An elbow drive hangs on a carriage that must slide 75 mm along the upper arm. Design the straight member that it slides on. Two per suit, 20 a year.

Datum: the M4 screw at the shoulder end, which clamps the member on an 8 mm round spacer. That spacer is also the carriage's upper stop. The carriage is 32 mm long. Below it a 10 mm long block is clamped anywhere along the member as the working stop, and at its lowest setting it must not fall off the end. Both slide on from the screw end, and will be made to your section with 0.3 mm of play all round. Keep the sliding section within 14 by 6 mm. The drive pulls 43 N along a line 30 mm under the near face, so the member bends as well as stretches. It is worn in front of a child's arm, so edges matter.

The length adds up from the screw: 4 mm of spacer, 32 mm of carriage, 75 mm of travel and 10 mm of stop block make 121 mm. There the strip widens from 10 to 16 mm for the last 5 mm, and this foot is the lower end stop. The screw end is rounded at the strip's own width, so both blocks can be threaded on.

The pull bends the strip with 43 N × 32.4 mm = 1.4 N m. At 10 by 4.76 mm the plain section sees 37 MPa, and about 65 MPa is left beside the 4.3 mm hole, far below what 6061-T6 yields at. The thickness goes into stiffness: over 100 mm this strip bends 1.3°, and a 3 mm one would bend four times as much.

The outline is cut by laser and the hole is drilled in a jig. Tumbling smooths the edges for the carriage and the child, and the foot's two end corners are rounded by 1.5 mm. Its two corners toward the screw stick out 3 mm on each side of the strip, where the child can touch them, so they can't stay square. They are rounded by 1 mm, which leaves 2 mm of straight ledge on each side to stop the block.

The model, in FreeCAD:

```python
"""Elbow rail."""

import FreeCAD as App
import Part
from FreeCAD import Vector

RAIL_W = 10
RAIL_T = 4.76
RAIL_TRAVEL = 75
RAIL_FOOT_W = 16
RAIL_FOOT_L = 5
RAIL_ROUND = 1.5
RAIL_LEDGE_ROUND = 1  # on the foot's corners toward the screw; the rest of the ledge stops the block
SPACER_D = 8
SPACER_BORE = 4.3
CARRIAGE_ABOVE = 24
CARRIAGE_BELOW = 8
RAIL_STOP_L = 10
RAIL_HEAD = SPACER_D / 2 + CARRIAGE_ABOVE
RAIL_FOOT_AT = RAIL_HEAD + RAIL_TRAVEL + CARRIAGE_BELOW + RAIL_STOP_L
RAIL_END = RAIL_FOOT_AT + RAIL_FOOT_L

head = Part.Arc(
    Vector(0, RAIL_W / 2, 0), Vector(-RAIL_W / 2, 0, 0), Vector(0, -RAIL_W / 2, 0)
).toShape()
sides = Part.makePolygon([
    Vector(0, -RAIL_W / 2, 0),
    Vector(RAIL_FOOT_AT, -RAIL_W / 2, 0),
    Vector(RAIL_FOOT_AT, -RAIL_FOOT_W / 2, 0),
    Vector(RAIL_END, -RAIL_FOOT_W / 2, 0),
    Vector(RAIL_END, RAIL_FOOT_W / 2, 0),
    Vector(RAIL_FOOT_AT, RAIL_FOOT_W / 2, 0),
    Vector(RAIL_FOOT_AT, RAIL_W / 2, 0),
    Vector(0, RAIL_W / 2, 0),
])
outline = Part.Face(Part.Wire([head] + sides.Edges))
part = outline.extrude(Vector(0, 0, RAIL_T))


def foot_corners(shape, x):
    """The upright edges at the foot's outer corners at x."""
    return [
        e for e in shape.Edges
        if abs(e.CenterOfMass.x - x) < 1e-4
        and abs(abs(e.CenterOfMass.y) - RAIL_FOOT_W / 2) < 1e-4
        and abs(e.CenterOfMass.z - RAIL_T / 2) < 1e-4
    ]


ledge = foot_corners(part, RAIL_FOOT_AT)
part = part.makeFillet(RAIL_LEDGE_ROUND, ledge)

# the end's corners are rounded back from the end face
end = [
    e for e in part.Edges
    if abs(e.CenterOfMass.x - RAIL_END) < 1e-4
    and abs(e.CenterOfMass.z - RAIL_T / 2) < 1e-4
]
part = part.makeFillet(RAIL_ROUND, end)

part = part.cut(Part.makeCylinder(SPACER_BORE / 2, RAIL_T + 2, Vector(0, 0, -1)))

result = part
Part.show(result)
```
